This part carries the output shaft of a small gearbox inside a sealed thruster. The shaft overhangs, and its magnet rotor ends 54.5 mm behind the datum, only 0.3 mm from a still wall. Precision is the point.

Datum is the rear face of the rear bearing, forward positive. Both bearings are 15 × 28 × 7 mm, at 0 to 7 and 19 to 26 mm. The part goes into a 35 mm socket that runs from -0.5 to 31.5 mm, where it ends in a face 44.9 mm across. A ring gear 44.85 mm across bolts on at 33 mm. Three 2 mm dowels and three M2 screws pass from the gear into that face, alternating every 60 degrees on a 41 mm circle. The shaft's flange is 30 mm across from 27.5 to 33 mm, and at 33 mm washers orbit within 31.5 mm.

Dry air, perhaps 60 K above assembly temperature; 350 a year.

With bearing centres 19 mm apart and the rotor's end 58 mm beyond the rear one, radial play is multiplied by (2 × 58 + 19) / 19, about seven. So both seats are bored to 27.99 mm, a light press.

I turn the housing from 6061-T6, which is light and strong enough here. Warmed by 60 K, its seats grow about 0.02 mm more than the steel rings. The play that this leaves, even times seven, stays well inside the 0.3 mm.

Between the seats a rib with a 25 mm bore stops both outer rings, so the bearings are pressed in from either end.

The body is 34.95 mm, a slip fit in its socket. A flange 1.5 mm thick is clamped between socket and ring gear, and the dowels pass through it, so the gear's torque goes past the housing. At the front the bore opens to 32.5 mm, which clears the orbiting washers by 0.5 mm.

The model, in build123d:

```python
"""Bearing housing."""

import math
from build123d import *

CLOSE = 0.03
SLIP = 0.05
COATED = 0.15
LIGHT_PRESS = 0.01
LEAD_IN = 0.5
SEAL_BORE = 45
CAN_SPIGOT = 31.5
CAN_SOCKET_D = 35
HOUSING_FLANGE = 1.5
HOUSING_RIB = 25
HOUSING_RECESS = 32.5
CARRIER_BEARING = (15, 28, 7, 19.2)
SPACER_L = 12
CARRIER_SEAT = CARRIER_BEARING[1] - LIGHT_PRESS  # 28 M7: the warm housing still holds the overhung magnets clear of the can
RING_PCD = 41
DOWEL = (2, 12)
DOWEL_ANGLES = range(0, 360, 120)
RING_SCREW = (2, 12)
RING_SCREW_ANGLES = range(60, 360, 120)
RING_D = SEAL_BORE - COATED
RING_Z = CAN_SPIGOT + HOUSING_FLANGE
CARRIER_SPAN = 2 * CARRIER_BEARING[2] + SPACER_L
CLEARANCE = {2: 2.2, 2.5: 2.7, 3: 3.4, 4: 4.5}


def polar(r, angle):
    return r * math.cos(math.radians(angle)), r * math.sin(math.radians(angle))


def half_section(*corners):
    """The sketch of a turned shape, from corners (diameter, z) or (diameter, z, radius)."""
    with BuildSketch(Plane.XZ) as section:
        with BuildLine():
            Polyline(*[(c[0] / 2, c[1]) for c in corners], close=True)
        make_face()
        for d, z, radius in (c for c in corners if len(c) == 3):
            fillet(section.vertices().sort_by_distance((d / 2, z, 0))[0], radius)
    return section.sketch


def rims(part, *places):
    """The round edges about Z at (diameter, z)."""
    circles = part.edges().filter_by(GeomType.CIRCLE)
    return [e for e in circles for d, z in places if abs(2 * e.radius - d) < 1e-3 and (e.arc_center - Vector(0, 0, z)).length < 1e-3]


def on_circle(d, angles, z=0):
    return [Pos(*polar(d / 2, a), z) for a in angles]


seat, width, body = CARRIER_SEAT, CARRIER_BEARING[2], CAN_SOCKET_D - SLIP
recess = CARRIER_SPAN + 1
with BuildPart() as housing:
    revolve(half_section((seat, 0), (body, 0), (body, CAN_SPIGOT), (RING_D, CAN_SPIGOT), (RING_D, RING_Z), (HOUSING_RECESS, RING_Z), (HOUSING_RECESS, recess),
                         (seat, recess), (seat, width + SPACER_L), (HOUSING_RIB, width + SPACER_L), (HOUSING_RIB, width), (seat, width)), Axis.Z)
    chamfer(rims(housing, (body, 0), (seat, 0), (seat, recess)), LEAD_IN)
    with Locations(*on_circle(RING_PCD, DOWEL_ANGLES, RING_Z)):
        Hole((DOWEL[0] + CLOSE) / 2)
    with Locations(*on_circle(RING_PCD, RING_SCREW_ANGLES, RING_Z)):
        Hole(CLEARANCE[RING_SCREW[0]] / 2)

result = housing.part
```
